This is the backbone of an exoskeleton's left thigh. It passes 80 N m from the hip drive to the knee.

Datum: hip axis and mid-plane; x down the thigh, y backward. Two drive cheeks clamp it, 27 mm apart, with M5 screws at x 51 and 77 and 6 mm dowels at x 64, all at y ±28. An 82 mm hub turns about the axis. Bevel gears lie at x 61; a motor, 40 mm in diameter and 68 long, starts at x 90, on an 8 mm plate that M3 screws hold through both edges at x 86. The knee hangs on a 30 × 16 bar that slides lengthwise, its upper end between x 173 and 263. A knob with a 12 mm collar locks it from outside at x 298, and an M5 screw at x 310, y 9.3 stops it at either end. A steel plate shuts it in from the patient's side with M4 screws at x 298 ± 15.5, y ±19. A 74 × 44 circuit board sits over the bar at x 219, with M3 screws at x 219 ± 22, y ±18.4. The cuff's holder, 72 long, bolts on behind at x 235 or 195, with M6 at the middle and 29 to either side. Plastic covers close both faces with M3 screws at x 108, y ±28, the outer one also at x 298, y ±19.6 and with an M6 knob at x 166. The joint encoder's lead passes through at x 166, y 10.5. Cable clips go on behind with M4 screws at x 70.5 and 298, and the front edge has M3 threads for accessories at x 46 and 94. The knee's hub begins at x 324. 150 a year.

So many seats must agree with one another that I mill the frame from one piece of 6061-T6, 27 mm thick, and anodise it.

The motor is thicker than the frame, so it lies in a window cut right through, 42 mm wide. The thinnest wall beside it is 7 mm, behind the motor's lower end, and 5.5 mm where the board's pocket cuts into it. There 80 N m become 80 / 0.051 = 1,570 N, or 9 MPa over 180 mm².

The bar runs in a 30 mm channel open toward the patient, with 5.4 mm of metal left outside. At full length 57 mm of bar remain inside and press on the walls with about 2.1 kN; they are 10 mm thick at the tip. A step there takes the steel plate. The board's shallow pocket lies over the channel, so the bar passes behind it.

The rear edge is flat from x 158 to 272, which gives the cuff's holder both its places, with 1 mm to spare at the ends. Most pocket corners have 3.3 mm radii for the cutter.

The model, in FreeCAD:

```python
"""Thigh frame left."""

import math
import FreeCAD as App
import Part
from FreeCAD import Vector

Y = Vector(0, 1, 0)
Z = Vector(0, 0, 1)
BARREL = 82
HALF = 13.5
DOWEL_SLIP = 6.02
TIE_SCREWS = [(x, y) for x in (51, 77) for y in (-28, 28)]
DOWELS = [(64, -28), (64, 28)]
MOTOR_X = 90
MOTOR_L = 68
MOUNT_T = 8
MOUNT_SCREW_Z = 4
LINK_END = {"thigh": 320, "shank": 305}
LINK_Y, LINK_TIP_Y, WINDOW_Y, KNOB_X, CHANNEL_X, BAR_W, BAR_T = 37, 25, 21, 166, 172, 30, 16
THIGH_BACK, SHANK_FRONT = 28, -31
KEEPER, KEEPER_SCREWS = (44, 2 * LINK_TIP_Y, 5), [(x, y) for x in (-15.5, 15.5) for y in (-19, 19)]  # it shuts the bar in and takes the leg's bending
CLAMP_X = {link: end - KEEPER[0] / 2 for link, end in LINK_END.items()}
STOP_SCREW = (12, 9.3)
KNOB_COLLAR = (12, 8)
LINK_EDGE = {"thigh": [(98, -LINK_Y, 50), (262, -LINK_TIP_Y, 200), (LINK_END["thigh"], -LINK_TIP_Y, 4), (LINK_END["thigh"], LINK_TIP_Y, 4), (288, LINK_TIP_Y, 20), (274, THIGH_BACK, 20),
                       (154, THIGH_BACK, 50), (98, LINK_Y, 50)],
             "shank": [(98, -LINK_Y, 20), (113, SHANK_FRONT, 20), (194, SHANK_FRONT, 50), (254, -LINK_TIP_Y, 100), (LINK_END["shank"], -LINK_TIP_Y, 4), (LINK_END["shank"], LINK_TIP_Y, 4),
                       (254, LINK_TIP_Y, 100), (98, LINK_Y, 50)]}
EDGE_SCREWS = (46, 94)  # they close the threads for accessories in the thigh's front edge
LINK_COVER_SCREWS = {link: [(108, -28), (108, 28), (x, -19.6), (x, 19.6)] for link, x in CLAMP_X.items()}
DRIVER = (74, 44)
DRIVER_X = 219
DRIVER_Z = -10.5
DRIVER_HOLES = (22, 18.4)
LINK_CLIPS = {"thigh": [(70.5, LINK_Y), (CLAMP_X["thigh"], LINK_TIP_Y)], "shank": [(70.5, LINK_Y)]}
LINK_CLIP_Z = -2
SHIN_X = 153
SADDLE_SCREWS = [(-29, 0), (29, 0)]
SADDLE_AT = {"thigh": [(235, THIGH_BACK), (195, THIGH_BACK)], "shank": [(SHIN_X, SHANK_FRONT)]}  # the second seat is for a short thigh
PITCH = {2: 0.4, 3: 0.5, 4: 0.7, 5: 0.8, 6: 1, 8: 1.25, 10: 1.5, 12: 1.75}
CLEAR = {2: 2.4, 3: 3.4, 4: 4.5, 5: 5.5, 6: 6.6, 8: 9, 10: 11, 12: 13.5}
HEADS = {"ISO10642": {2: (4.48, 1.24, 1.3), 3: (6.72, 1.86, 2), 4: (8.96, 2.48, 2.5), 5: (11.2, 3.1, 3), 8: (17.92, 4.96, 5)}}


def corners_of(u, v, at=(0, 0)):
    return [(at[0] + a * u, at[1] + b * v) for a in (-1, 1) for b in (-1, 1)]


def outline(*corners):
    """A face through corners (u, v) or (u, v, radius)."""
    turns = []
    for before, corner, after in zip(corners[-1:] + corners, corners, corners[1:] + corners[:1]):
        p = Vector(corner[0], corner[1], 0)
        if len(corner) > 2:
            u = (Vector(before[0], before[1], 0) - p).normalize()
            w = (Vector(after[0], after[1], 0) - p).normalize()
            half, r = u.getAngle(w) / 2, corner[2]
            turns.append((p + u * (r / math.tan(half)), p + (u + w).normalize() * (r / math.sin(half) - r), p + w * (r / math.tan(half))))
        else:
            turns.append((p,))
    edges = []
    for turn, following in zip(turns, turns[1:] + turns[:1]):
        if len(turn) > 1:
            edges.append(Part.Arc(*turn).toShape())
        if (turn[-1] - following[0]).Length > 1e-5:
            edges.append(Part.LineSegment(turn[-1], following[0]).toShape())
    return Part.Face(Part.Wire(edges))


def oblong(u0, u1, v0, v1, r=0):
    return outline(*[(u, v, r)[:3 if r else 2] for u, v in ((u0, v0), (u1, v0), (u1, v1), (u0, v1))])


def along_z(face, z0, z1):
    return face.translated(Vector(0, 0, z0)).extrude(Vector(0, 0, z1 - z0))


def holes(spots, way, *stages):
    """Holes from their mouths inward; each stage is (diameter, depth)."""
    return [Part.makeCylinder(d / 2, depth, Vector(*spot), way) for d, depth in stages for spot in spots]


def blind_taps(spots, way, m, depth):
    return holes(spots, way, (m, depth), (m - PITCH[m], depth + 3 * PITCH[m]))


def countersunk(spots, way, m, depth):
    head = HEADS["ISO10642"][m][0]
    sinks = [Part.makeCone(head / 2, CLEAR[m] / 2, (head - CLEAR[m]) / 2, Vector(*spot), way) for spot in spots]
    return holes(spots, way, (CLEAR[m], depth)) + sinks


def on(z, spots):
    return [(u, v, z) for u, v in spots]


def handed(side, shape):
    return shape.mirror(Vector(0, 0, 0), Y) if side < 0 else shape


link = "thigh"
side = 1

(u, v), half_board, motor_end = DRIVER_HOLES, DRIVER[1] / 2 + 0.5, MOTOR_X + MOTOR_L + 2
board_end = DRIVER_X + DRIVER[0] / 2 + 1
frame = along_z(outline((BARREL / 2 + 1.5, -LINK_Y, 2), *LINK_EDGE[link], (BARREL / 2 + 1.5, LINK_Y, 2)), -HALF, HALF)

# rooms for the gears, the motor, its leads and the board
half = [(47, 17, 6), (74, 17, 3.3), (79, WINDOW_Y, 3.3), (motor_end, WINDOW_Y, 3.3)]
tools = [along_z(outline(*[(x, -y, r) for x, y, r in half], *half[::-1]), -HALF, HALF)]
tools.append(along_z(oblong(motor_end - 1, CHANNEL_X + 5, -BAR_W / 2, BAR_W / 2), -HALF, -4))
tools.append(along_z(oblong(motor_end - 8, board_end, -half_board, half_board, 3.3), -HALF, DRIVER_Z))
for x0, x1 in ((motor_end - 8, DRIVER_X - u - 3.5), (DRIVER_X - u + 3.5, DRIVER_X + u - 3.5), (DRIVER_X + u + 3.5, board_end)):
    tools.append(along_z(oblong(x0, x1, -half_board, half_board, 3.3), -HALF, -BAR_T / 2))
tools += blind_taps(on(DRIVER_Z, corners_of(u, v, (DRIVER_X, 0))), Z, 3, 5.5)
tools += holes([(KNOB_X, side * 10.5, HALF)], -Z, (8.5, HALF + 4))

# the bar's channel
tools.append(along_z(oblong(CHANNEL_X, LINK_END[link] + 10, -BAR_W / 2, BAR_W / 2, 3.3), -HALF, BAR_T / 2 + 0.1))
tools.append(along_z(oblong(LINK_END[link] - KEEPER[0] - 0.5, LINK_END[link], -LINK_Y, LINK_Y), -HALF, -BAR_T / 2))
tools += blind_taps([(CLAMP_X[link] + x, y, -BAR_T / 2) for x, y in KEEPER_SCREWS], Z, 4, 9)
tools += holes([(CLAMP_X[link], 0, HALF)], -Z, (KNOB_COLLAR[0] + 0.5, HALF))
tools += holes([(CLAMP_X[link] + STOP_SCREW[0], side * STOP_SCREW[1], HALF)], -Z, (5, HALF))
if link == "thigh":
    tools += holes([(KNOB_X, 0, HALF)], -Z, (6, 2 * HALF))
    tools += blind_taps([(x, -LINK_Y, 4 - HALF) for x in EDGE_SCREWS], Y, 3, 6)
tools += holes(on(HALF, TIE_SCREWS), -Z, (CLEAR[5], 2 * HALF))
tools += holes(on(HALF, DOWELS), -Z, (DOWEL_SLIP, 2 * HALF))
tools += blind_taps(on(HALF, LINK_COVER_SCREWS[link]), -Z, 3, 7)
tools += blind_taps(on(-HALF, LINK_COVER_SCREWS[link][:2]), Z, 3, 7)
for k in (1, -1):
    tools += countersunk([(MOTOR_X - MOUNT_T / 2, k * LINK_Y, z) for z in (-MOUNT_SCREW_Z, MOUNT_SCREW_Z)], Y * -k, 3, LINK_Y - WINDOW_Y)
for x, y in SADDLE_AT[link]:
    tools += holes([(x + dx, y, 0) for dx, _ in [(0, 0), *SADDLE_SCREWS]], Y * -y, (6, abs(y) - BAR_W / 2), (5, abs(y) - 10))
tools += holes([(x, y, LINK_CLIP_Z) for x, y in LINK_CLIPS[link]], -Y, (4, 10), (3.3, 21))

for tool in tools:
    frame = frame.cut(tool)

result = handed(side, frame.removeSplitter())
Part.show(result)
```
